- Sits between a diffusion pump's inlet flange and the valve above, and brings cooling water to a cap hanging in the inlet. Once a year ring and cap are lifted off together.
- Datum: centre of the lower face.
- Below: JIS VG350 flange, outside 450 mm, bore 350 mm, with twelve M12 threads on a 420 mm circle, the first at 15 degrees. It has its own seal groove.
- Above: a valve or closure with a flat face and the same bolts, which reach through to the flange. An O-ring, 380 mm inside with 6 mm cord, seals here.
- Two level water tubes, 6 mm outside, pass 7 mm up, 80 mm either side of the centre line at 210 degrees. They alone carry the cap.
- Two M12 lifting eyes with 40 mm shanks.
- Helium must reach the outside of both seals through one M5 nipple at the rim.
- Load: 1,000 N from the valve. Vacuum inside.
- 120 a year.

If the water tubes ran through the welded flange, the cap would block the inlet at every cleaning. This ring carries them instead, so its thickness follows from what has to pass through it: 3.5 mm of steel, a 7 mm tube bore, 2 mm of steel and a 4.5 mm seal groove make 17 mm.

The groove runs from 380 to 396 mm and squeezes the 6 mm cord by 25%. The lower face stays plain, because the flange has its own groove.

Each tube bore is 7 mm wide from outside and narrows to 6.2 mm for the last 6 mm before the vacuum. Braze fills that short land, so the gap behind it opens to air and traps no gas on the vacuum side.

Twelve 14 mm holes let the valve's bolts through. Two M12 threads on the same circle take the eyes. Alone, the 40 mm shanks meet the flange after 17 mm and leave the collars 23 mm up, with nothing to tighten against for a slanting sling. So a steel spacer goes under each collar, 24 mm long, 22 mm outside and 13 mm inside, and two are supplied with each ring. The eyes then screw home with 16 mm of thread in the ring, and end 1 mm above the flange. Ring and cap weigh about 9 kg. With the sling at 45 degrees, each eye is pulled 44 N sideways some 57 mm above the ring, which makes 2.5 N m. Even if an eye works loose on its spacer, that is 27 MPa in the thread's core, whose steel yields above 200 MPa. Nothing heavier may be lifted by the eyes on these spacers, which raise the pull so far above the ring. A drilling from the rim meets an upright hole just outside the seals and leads helium to both.

The ring is turned from S235 plate and cross-drilled. Its seal faces are cut after brazing, since heat can warp them.

The model, in FreeCAD:

```python
"""Cold cap ring."""

import FreeCAD as App
import Part
from FreeCAD import Vector
from math import cos, radians, sin

EDGE = 1
SLIP = 0.2
FLANGE_D = 450
INLET_D = 350
FLANGE_T = 14
FLANGE_Z = 602
BOLT_R = 210
BOLT_D = 12
BOLT_HOLE = 14
BOLT_ANGLES = range(15, 360, 30)
RING_EYE_ANGLES = (30, 210)  # threads for the lifting eyes, on 24 mm spacers, to take the cold-cap ring off
GROOVE_R = 190
GROOVE_W = 8
GROOVE_DEPTH = 4.5
RING_T, RING_Z = 17, FLANGE_Z + FLANGE_T
SNIFF_R, SNIFF_D, NIPPLE_D, NIPPLE_DEPTH = 203, 4.2, 5, 7  # leak-test drillings to both seals
LOOP_D = 6
LOOP_Z = 623
LOOP_ANGLE = 210
LOOP_Y = 80
LOOP_JOG = (140, 90)
SPOT_D = 9
SPOT_R = 208
LAND_R, LOOP_CLEAR = 162, 7  # the loop is brazed in a short land on the vacuum side


def polar(r, angle, z=0):
    return Vector(r * cos(radians(angle)), r * sin(radians(angle)), z)


def annulus(d, bore, h):
    return Part.makeCylinder(d / 2, h).cut(Part.makeCylinder(bore / 2, h))


def grooved_ring(t):
    ring = annulus(FLANGE_D, INLET_D, t)
    rims = [e for e in ring.Edges
            if isinstance(e.Curve, Part.Circle) and abs(e.Curve.Radius - FLANGE_D / 2) < 0.01]
    ring = ring.makeChamfer(EDGE / 2, rims)
    groove = annulus(2 * (GROOVE_R + GROOVE_W), 2 * GROOVE_R, GROOVE_DEPTH)
    return ring.cut(groove.translated(Vector(0, 0, t - GROOVE_DEPTH)))


def through_hole(d, r, angle):
    return Part.makeCylinder(d / 2, RING_T, polar(r, angle))


def side_hole(d, r, angle, z, y=0):
    """A drilling from outside the ring in to r, parallel to the radius at angle and y beside it."""
    start = polar(r, angle, z) + polar(y, angle + 90)
    return Part.makeCylinder(d / 2, FLANGE_D / 2 + EDGE - r, start, polar(1, angle))


level = LOOP_Z - RING_Z
holes = [through_hole(BOLT_HOLE, BOLT_R, a) for a in BOLT_ANGLES]
holes += [through_hole(BOLT_D, BOLT_R, a) for a in RING_EYE_ANGLES]
for y in (-LOOP_Y, LOOP_Y):
    holes.append(side_hole(LOOP_D + SLIP, LOOP_JOG[0], LOOP_ANGLE, level, y))
    holes.append(side_hole(LOOP_CLEAR, LAND_R, LOOP_ANGLE, level, y))
    holes.append(side_hole(SPOT_D, SPOT_R, LOOP_ANGLE, level, y))  # spot face for the drill
holes.append(side_hole(NIPPLE_D, FLANGE_D / 2 - NIPPLE_DEPTH, 0, level))
holes.append(side_hole(SNIFF_D, SNIFF_R, 0, level))
holes.append(through_hole(NIPPLE_D, SNIFF_R, 0))

result = grooved_ring(RING_T)
for hole in holes:
    result = result.cut(hole)
Part.show(result)
```
